- One of two brackets by which a 2U power unit hangs in a 19-inch rack, with no shelf under it.
- Datum: the case's side wall, in the plane of the rack posts, at mid-height. The wall is 220 mm from the unit's centre line.
- Rack: M6 holes 12.55 mm out from the wall, 38.1 mm above and below the datum. Face edge 21.3 mm out; height at most 88.1 mm.
- Side wall: M4 threads 10 and 29 mm behind the posts, 30 mm above and below the datum.
- Behind the posts nothing may stand more than 5 mm out from the wall.
- Load: half of 13 kg, centred 155 mm behind the posts, which pulls the lower rack screw with 130 N.
- 4,000 a year, left and right together.

The pull of 130 N tries to close the corner between wall and rack face. With an 11.5 mm lever, spread over 44 mm of height, 2 mm sheet sees 130 x 11.5 / (44 x 2² / 6) = 51 MPa, well within DC01 steel. So a plain angle is enough: punched, countersunk, bent once and powder coated.

- The leg runs 40 mm back along the wall and takes all four M4 screws.
- The countersinks are 7 mm wide and 1.25 mm deep, leaving a 0.75 mm land. The heads lie flush, so only 2 mm stands out from the wall.
- Rack slots of 9.6 x 6.8 mm give an M6 screw 1.8 mm of play sideways and 0.4 mm up and down. They start 4.5 mm clear of the bend.
- The shape is symmetrical about mid-height, so the same part turned over fits the other side.

The part in CadQuery (millimetres):

```python
"""Ear. Its origin lies on the side wall, in the plane of the rack posts, at half height."""

import cadquery as cq

DEPTH, WIDTH, HEIGHT = 310, 440, 88
SIDE = WIDTH / 2
RACK_WIDTH, RACK_HOLES, RACK_SLOT = 482.6, (465.1, 76.2), (9.6, 6.8)
EAR_T, EAR_LEG, EAR_RADIUS = 2, 40, 1.2
EAR_SCREW_X, EAR_SCREW_Z, EAR_SINK_D, EAR_SINK_HOLE = (281, 300), (14, 74), 7, 4.5

EAR_POINTS = [(x, z) for x in EAR_SCREW_X for z in EAR_SCREW_Z]


def span(width, middle=0):
    return middle - width / 2, middle + width / 2


ear = (
    cq.Workplane("XY", origin=(0, 0, -HEIGHT / 2))
    .moveTo(-EAR_LEG, 0)
    .lineTo(-EAR_RADIUS, 0)
    .tangentArcPoint((EAR_T, EAR_T + EAR_RADIUS), relative=False)
    .lineTo(EAR_T, RACK_WIDTH / 2 - SIDE)
    .lineTo(0, RACK_WIDTH / 2 - SIDE)
    .lineTo(0, EAR_T + EAR_RADIUS)
    .tangentArcPoint((-EAR_RADIUS, EAR_T), relative=False)
    .lineTo(-EAR_LEG, EAR_T)
    .close()
    .extrude(HEIGHT)
)

# On the ZX plane the local axes are z and x.
ear = (
    ear.copyWorkplane(cq.Workplane("ZX", origin=(0, EAR_T, 0)))
    .pushPoints([(z - HEIGHT / 2, x - DEPTH) for x, z in EAR_POINTS])
    .cskHole(EAR_SINK_HOLE, EAR_SINK_D, 90)
)

slots = (
    cq.Workplane("YZ")
    .pushPoints([(RACK_HOLES[0] / 2 - SIDE, z) for z in span(RACK_HOLES[1])])
    .slot2D(*RACK_SLOT)
    .extrude(EAR_T)
)

result = ear.cut(slots)
```
